A dark band runs round the white base of a serving robot. This part is its left rear stretch, from the seam between the front and rear shells to the rear light.
- Datum: the seam; lengths rearward, heights above the floor, in mm.
- It lies in a recess 1.2 deep in the rear shell, from 148 to 181 high. Between 192 and 222 the lower edge climbs to 161, with corners of R12.
- The light bar begins at 238 and stands 1.3 proud of the shell; this part should stand no prouder.
- The wall leans in 4 degrees and bows at R2000; from 167 on it turns a corner of about R100.
- The rear shell is drawn off backward for repairs, with this part on it.
- Knocks from chairs, wet cloths. 1,500 a year.

The strip has to follow a bowed, leaning wall and then a tight corner. A flat strip forced round R100 would always pull at its ends, so I mould it to that curve in black ABS, coloured right through so that scratches stay dark.

It is 2 mm thick. Drawn on the floor of the 1.2 mm recess, without its tape, it stands 0.8 mm proud. Acrylic foam tape of 0.25 mm lifts it to 1.05 mm, still less than the light bar's 1.3 mm; tape thicker than 0.5 mm would lift it past the bar. Its outline keeps 0.3 mm from the recess all round, which takes up shrinkage and the play of fitting. It ends 0.3 mm behind the seam, so it leaves with the rear shell and catches on nothing.

Tape in the recess holds it, so there are no clips or bosses to show as sink marks on the face. A two-plate mould is enough. The gate sits on the end at the seam, the one edge that stands free, where its scar is hidden.

CAD program (FreeCAD, mm):

```python
"""Left insert."""

import math
import FreeCAD as App
import Part
from FreeCAD import Vector

SEAM = 0.3
BASE = (245, 2000, (272, 108), 1500)
FLANK_ROWS = ((112, 4.3), (195, 10))
BAND_TOP, BAND_SLIM, BAND_LOW, BAND_DEEP = 181, 161, 148, 1.2
BAND_END_Y = 238


def outline(plan, inset=0, z=0):
    """The rear left quarter of a plan with a bowed side and a round corner, moved in by inset."""
    half, side_r, (reach, r), end_r = plan
    cy = reach - r
    for _ in range(12):
        cx = half - side_r + math.sqrt((side_r - r) ** 2 - cy**2)
        cy = reach - end_r + math.sqrt((end_r - r) ** 2 - cx**2)
    first, last = math.asin(cy / (side_r - r)), math.acos(cx / (end_r - r))

    def on_side(a):
        return Vector(half - side_r + (side_r - inset) * math.cos(a), (side_r - inset) * math.sin(a), z)

    def on_corner(a):
        return Vector(cx + (r - inset) * math.cos(a), cy + (r - inset) * math.sin(a), z)

    side, corner, rear = on_side(0), on_corner(first), on_corner(last)
    middle, centre = Vector(0, rear.y, z), Vector(0, 0, z)
    return Part.Wire([
        Part.LineSegment(centre, side).toShape(),
        Part.Arc(side, on_side(first / 2), corner).toShape(),
        Part.Arc(corner, on_corner((first + last) / 2), rear).toShape(),
        Part.LineSegment(rear, middle).toShape(),
        Part.LineSegment(middle, centre).toShape(),
    ])


def contour(corners, x=0, inset=0):
    """A closed wire at x through anticlockwise corners (y, z) or (y, z, radius), moved in by inset."""
    points, edges, arcs = [Vector(x, c[0], c[1]) for c in corners], [], []
    for k, p in enumerate(points):
        a = (p - points[k - 1]).normalize()
        b = (points[(k + 1) % len(points)] - p).normalize()
        turn = math.atan2(a.cross(b).x, a.dot(b))
        inward = Vector(0, -a.z - b.z, a.y + b.y).normalize()
        tip = p + inward * (inset / math.cos(turn / 2))
        r = corners[k][2] - inset * math.copysign(1, turn) if corners[k][2:] else 0
        back = r * abs(math.tan(turn / 2))
        bulge = math.copysign(r / math.cos(turn / 2) - r, turn)
        arcs.append((tip - a * back, tip + inward * bulge, tip + b * back, r))
    for k, (start, middle, end, r) in enumerate(arcs):
        edges.append(Part.LineSegment(arcs[k - 1][2], start).toShape())
        if r:
            edges.append(Part.Arc(start, middle, end).toShape())
    return Part.Wire(edges)


def flank(inset=0):
    """The body of the base beside the band."""
    return Part.makeLoft([outline(BASE, d + inset, z) for z, d in FLANK_ROWS], True, True)


def band(end_y):
    """Side view of the dark band that runs round the rear of the base."""
    return [(0, BAND_LOW), (192, BAND_LOW, 12), (222, BAND_SLIM, 12), (end_y, BAND_SLIM), (end_y, BAND_TOP), (0, BAND_TOP)]


trim = Part.Face(contour(band(BAND_END_Y), 100, SEAM)).extrude(Vector(200, 0, 0))
trim = trim.common(flank(BAND_DEEP - 2))
trim = trim.cut(flank(BAND_DEEP))

result = trim
Part.show(result)
```
